- The seat between a moving slide and a shell of a mannequin's torso. One piece should serve chest, waist and hips.
- Slide: its end face is 28 mm wide and only 10 mm high, with two M3 threads 9 mm either side of its middle.
- Shell: a flat pad 4.5 mm thick, between two upright ribs 28.4 mm apart. One M4 x 10 screw comes through it from outside, level with the slide's middle on chest shells and 12 mm off it on the others.
- Load: a tight garment presses the shell inward with 28 N, up to 180 mm above or below the screw.
- The pad must lie flat, and the shell must come off and go back to the same place.
- 360 a year.

A slide end 10 mm high is a poor footing for a shell pressed 180 mm away. Resting on it directly, the shell would load its screw with 28 x 175/5 = 980 N. A taller seat cuts that. This one is 70 mm high, 29 mm to one side of the slide's middle and 41 to the other. Even over the short end, a screw at the middle sees 28 x 151/29 = 146 N.

It is 28 mm wide, so the shell's ribs pass with 0.2 mm on each side and stop the shell turning about its single screw.

6 mm aluminium plate, laser cut, gives the M4 screw 5.5 mm of thread. There are two M4 holes, 12 mm apart, so that one piece fits all three tiers. The M3 screws to the slide are countersunk, which leaves the face flat for the pad. They still bear about 490 N each.

The model, in CadQuery:

```python
"""Panel shoe. Its face lies on z = 0, and y runs along it. Chest panels take the tapped hole at y = 0, waist and hip panels the one at y = 12."""

import cadquery as cq

SHOE_W = 28
SHOE_ENDS = (-29, 41)
SHOE_SCREWS = (-9, 9)
SHOE_RAISED = 12
CLEAR = {3: 3.4, 4: 4.5, 5: 5.5, 6: 6.6, 8: 9}
PLATE = 6

y0, y1 = SHOE_ENDS

# A plate below z = 0.
plate = (
    cq.Workplane("XY")
    .center(0, (y0 + y1) / 2)
    .rect(SHOE_W, y1 - y0)
    .extrude(-PLATE)
    .edges("|Z")
    .fillet(2)
)

# Tapped holes, then countersunk holes for ISO 10642 screws.
result = (
    plate.faces(">Z")
    .workplane(origin=(0, 0, 0))
    .pushPoints([(0, 0), (0, SHOE_RAISED)])
    .hole(4)
    .faces(">Z")
    .workplane(origin=(0, 0, 0))
    .pushPoints([(v, 0) for v in SHOE_SCREWS])
    .cskHole(CLEAR[3], 2 * 1.13 * 3, 90)
)
```
